- Holds a small touch display ahead of an adult who sits beside a control desk in a vehicle.
- Datum: on the front face of the desk's front edge rail, at half its height and 40 to the right of the middle of its length. This face is 30 high. z is up and x points forward, away from the rider.
- The rail has a slot along its middle that takes M6 nuts anywhere.
- Display: 170 wide, 105 high, 18 deep with its cradle, 280 g. On its back are two M4 threads, 35 apart, one above the other.
- The screen must face rearward and lean back 35 degrees from upright. The middle of its mount should stand about 150 to 165 above the datum.
- Load: a rider may pull on it when getting up, 200 N at the display.
- One a year; indoors.

A pull of 200 N on a slim stalk decides the material: S355 sheet, 5 mm thick, painted black. One flat T with a single bend gives the whole shape, so there is nothing to weld.

The foot is 64 × 30 and covers the rail's face. Two 6.6 holes, 40 apart, stop it turning in the slot. The stem is 36 wide and rises 108, then bends forward by 35 degrees with an inside radius of 5. A further 85 of straight sheet carries the display on its rear face. The 4.5 holes are 35 and 70 past the bend, which puts the middle of the mount 157 above the rail's centre.

The weakest place is just above the foot. A hand pulls at the display's top edge, which stands 210 above the rail's centre and so 195 above the foot: 200 × 195 / (36 × 5² / 6) = 260 MPa, about three quarters of the steel's yield.

The part in FreeCAD (millimetres):

```python
"""Display stalk."""

import FreeCAD as App
import Part
from FreeCAD import Vector

X = Vector(1, 0, 0)
Y = Vector(0, 1, 0)
BOTH = (-1, 1)
BOX = 30
DISPLAY_TILT = 35
STALK_RISE, STALK_REACH, STALK_W, STALK_T, STALK_FOOT, STALK_HOLES = 108, 85, 36, 5, 20, (35, 70)
CLEAR = {3: 3.4, 4: 4.5, 5: 5.5, 6: 6.6, 8: 9}


def block(x0, x1, y0, y1, z0, z1):
    return Part.makeBox(x1 - x0, y1 - y0, z1 - z0, Vector(x0, y0, z0))


STALK_BEND = App.Placement(Vector(2 * STALK_T, 0, STALK_RISE), App.Rotation(Y, DISPLAY_TILT)) * App.Placement(
    Vector(-2 * STALK_T, 0, 0), App.Rotation()
)  # where the leaning part starts

foot = block(0, STALK_T, -STALK_FOOT - 12, STALK_FOOT + 12, -BOX / 2, BOX / 2)
upright = block(0, STALK_T, -STALK_W / 2, STALK_W / 2, 0, STALK_RISE)
top = max(upright.Faces, key=lambda f: f.CenterOfMass.z)
bend = top.revolve(Vector(2 * STALK_T, 0, STALK_RISE), Y, DISPLAY_TILT)

leaning = block(0, STALK_T, -STALK_W / 2, STALK_W / 2, 0, STALK_REACH)
for z in STALK_HOLES:
    leaning = leaning.cut(Part.makeCylinder(CLEAR[4] / 2, STALK_T, Vector(0, 0, z), X))
leaning = leaning.transformed(STALK_BEND.toMatrix())

stalk = foot.multiFuse([upright, bend, leaning]).removeSplitter()
for s in BOTH:
    stalk = stalk.cut(Part.makeCylinder(CLEAR[6] / 2, STALK_T, Vector(0, s * STALK_FOOT, 0), X))

result = stalk
Part.show(result)
```
